- Backbone of a mandrel that enters a roll's core, grips it and holds it level.
- Datum: front face; heights z from a line 20 mm below the tilt pivot.
- Core: 73 to 79 mm bore. Its end seats at z −58.5, or as low as −188.5 with the roll stop out; the tip may reach z −300.
- Load: roll 580 long, level, front face up: 250 kg seated at z −58.5, 634 N m at z −90; or 185 kg seated at z −188.5, 705 N m at z −90.
- Inside: a 35 mm actuator on a 10 mm pin, 25.5 deep at z 202; M10 steady screws 34 deep at z 97.
- Two 8 mm jaw pins cross at z −90 and −237 and move from 18.5 to 31 deep.
- Cheeks 46 mm apart: 12 mm nuts at z 65.5 and −24.5, M10 at 20.5, all 24.5 deep.
- Front: M5 at z 218, 201, 24, −12; sunk M4 at z −112 and −217, 8.5 off centre.
- The jaw enters from behind. 60 a year.

The jaw and actuator go in from behind and the core bears on the front, so the natural section is a channel open to the rear. Five millimetre walls inside a 46 mm width leave 36 for the 35 mm actuator. A laser-cut, bent blank does this without tooling, and the fitted holes are machined afterwards.

The upper jaw slot is the weak section. With 8.3 mm wide slots through both 44 mm deep flanges, about 2.7 cm³ remains, so the worse load, 705 N m, gives 261 MPa. That is beyond 304. Unhardened 420 yields at about 345 MPa, 1.3 times that stress, still bends at a 7.5 mm inside radius, and avoids the distortion of hardening.

The web's rounded corners rest in the core. The end slants back at 37°, so the rear edge enters first and leads the mandrel in. The M4 countersinks are cut slightly deep, to keep the screw heads below the face that meets the core.

CAD program (build123d, mm):

```python
"""Spine. Bent and machined as delivered, with no heat treatment.

Drawn lying on its front face: the brief's height z runs along x here, and the depth behind the front face along z.
In the constants, x runs forward and the front face stands at 744; z is the brief's height.
"""

import math
from typing import NamedTuple
from build123d import *

FRONT = (1, 0, 0)
UP = (0, 0, 1)
SIDES = (-1, 1)  # near, far
LEAD_IN = 0.5
SPINE_X, SPINE_DEPTH, SPINE_W, SPINE_T, SPINE_R = 744, 44, 46, 5, 7.5
SPINE_TOP_HOLE, SPINE_TIP_HOLE = (718.5, 213, 8), (710, -277.5, 4)  # x, z, size
SPINE_TOP, SPINE_TOP_R, SPINE_TIP, SPINE_TIP_R, TIP_ANGLE = 228, 22, -264.5, 10, 37
CHEEK_SCREW_X = 719.5
CHEEK_SCREW_Z = (65.5, -24.5)
CHEEK_BOLT_Z = 20.5
SHEAR_NUT_D = 12
TAB_SCREW_Z = (201, 218)
KNOB_Z = (24, -12)
GRIP_X = 718.5
GRIP_TOP = 202
GRIP_PIN_D = 10
STEADY_AT = (710, 97)
JAW_PIN_X = 725.5
JAW_PIN_Z = (-90, -237)
JAW_TRAVEL = 12.5
JAW_SLOT_W = 8.3
JAW_SLOT_AHEAD = 5
JAW_SLOT_L = JAW_SLOT_AHEAD + JAW_TRAVEL + 0.5  # the slots also run on behind the pins, for the jaw's travel
KEEPER_Z = (-112, -217)
KEEPER_SCREW_Y = 8.5
KEEPER_SINK = 0.2  # the heads lie under the face that meets the core
COARSE = {3: 0.5, 4: 0.7, 5: 0.8, 6: 1, 8: 1.25, 10: 1.5}
CLEAR = {3: 3.2, 4: 4.5, 5: 5.5, 6: 6.6, 8: 9, 10: 10.5}
SUNK = 2.24  # ISO 10642 head, in diameters
DRILL_POINT = 0.3  # in diameters


class Bore(NamedTuple):
    """A round hole. fit: drilled, reamed or tapped; depth: of its full size; blind: how deep the drill goes in all; sink: across its 90 degree mouth."""
    at: tuple
    along: tuple
    d: float
    depth: float
    fit: str = "drilled"
    sink: float = 0
    blind: float = 0
    pitch: float = 0

    @property
    def core(self):
        return round(self.d - self.pitch + 0.001, 1) if self.fit == "tapped" else self.d


def reamed(at, along, d, depth):
    return Bore(at, along, d, depth, "reamed", d + 2 * LEAD_IN)


def tapped(at, along, d, depth, blind=False, pitch=None):
    pitch = pitch or COARSE[d]
    return Bore(at, along, d, depth, "tapped", blind=depth + math.ceil(2.5 * pitch) if blind else 0, pitch=pitch)


def sunk(at, along, d, depth, deeper=0):
    return Bore(at, along, CLEAR[d], depth, sink=SUNK * d + 2 * deeper)


def drill(bores):
    """Cuts these holes in the part that is being built."""
    foot = (Align.CENTER, Align.CENTER, Align.MIN)
    for b in bores:
        mouth = Plane(origin=b.at, z_dir=b.along)
        with Locations(mouth):
            Cylinder(b.d / 2, b.depth, align=foot, mode=Mode.SUBTRACT)
            if b.sink:
                Cone(b.sink / 2, b.d / 2, (b.sink - b.d) / 2, align=foot, mode=Mode.SUBTRACT)
            if b.blind:
                Cylinder(b.core / 2, b.blind, align=foot, mode=Mode.SUBTRACT)
        if b.blind:
            with Locations(mouth.offset(b.blind)):
                Cone(b.core / 2, 0, DRILL_POINT * b.core, align=foot, mode=Mode.SUBTRACT)


def corners(sketch, *points):
    """The sketch's corners nearest to these points."""
    return [sketch.vertices().sort_by_distance((*p, 0))[0] for p in points]


def channel(width, depth, t, r, x):
    """Section of a bent channel at x: its web lies on z = 0, its flanges stand up."""
    with BuildSketch(Plane.YZ.offset(x)) as section:
        with Locations((0, depth)):
            RectangleRounded(width, 2 * depth, r + t)
            RectangleRounded(width - 2 * t, 2 * (depth - t), r, mode=Mode.SUBTRACT)
            Rectangle(width, depth, align=(Align.CENTER, Align.MIN), mode=Mode.SUBTRACT)
    return section.sketch


def spine_flange(x, z, side=-1):
    """A place on the outside of one of the spine's flanges, from the constants' x and z, and the way into it."""
    return (z, side * SPINE_W / 2, SPINE_X - x), (0, -side, 0)


def tip_line(depth):
    """Height of the mandrel's slanted tip at this depth behind the web's face."""
    return SPINE_TIP - depth * math.tan(math.radians(TIP_ANGLE))


SPINE_BORES = [
    reamed(*spine_flange(GRIP_X, GRIP_TOP), GRIP_PIN_D, SPINE_W),
    *[reamed(*spine_flange(CHEEK_SCREW_X, z), SHEAR_NUT_D, SPINE_W) for z in CHEEK_SCREW_Z],
    *[Bore(*spine_flange(x, z, s), d, SPINE_T) for x, z, d in (SPINE_TOP_HOLE, SPINE_TIP_HOLE) for s in SIDES],
    *[tapped(*spine_flange(*p, s), 10, SPINE_T) for p in (STEADY_AT, (CHEEK_SCREW_X, CHEEK_BOLT_Z)) for s in SIDES],
    *[tapped((z, 0, 0), UP, 5, SPINE_T) for z in KNOB_Z + TAB_SCREW_Z],
    *[sunk((z, s * KEEPER_SCREW_Y, 0), UP, 4, SPINE_T + 1, KEEPER_SINK) for z in KEEPER_Z for s in SIDES],
]
SPINE_SLOTS = [(z, SPINE_X - JAW_PIN_X - JAW_SLOT_AHEAD + JAW_SLOT_L / 2) for z in JAW_PIN_Z]


def spine_side():
    """The spine seen from the side: along it, and back from its web."""
    top, tip = (SPINE_TOP, SPINE_DEPTH), (tip_line(SPINE_DEPTH), SPINE_DEPTH)
    with BuildSketch() as side:
        Polygon((SPINE_TIP, 0), (SPINE_TOP, 0), top, tip, align=None)
        fillet(corners(side, top), SPINE_TOP_R)
        fillet(corners(side, tip), SPINE_TIP_R)
    return side.sketch


with BuildPart() as spine:
    start = tip_line(SPINE_DEPTH)
    extrude(channel(SPINE_W, SPINE_DEPTH, SPINE_T, SPINE_R, start), SPINE_TOP - start, dir=FRONT)
    extrude(Plane.XZ * spine_side(), SPINE_W, both=True, mode=Mode.INTERSECT)
    with BuildSketch(Plane.XZ):
        with Locations(*SPINE_SLOTS):
            SlotCenterToCenter(JAW_SLOT_L, JAW_SLOT_W, rotation=90)
    extrude(amount=SPINE_W, both=True, mode=Mode.SUBTRACT)
    drill(SPINE_BORES)

result = spine.part
```
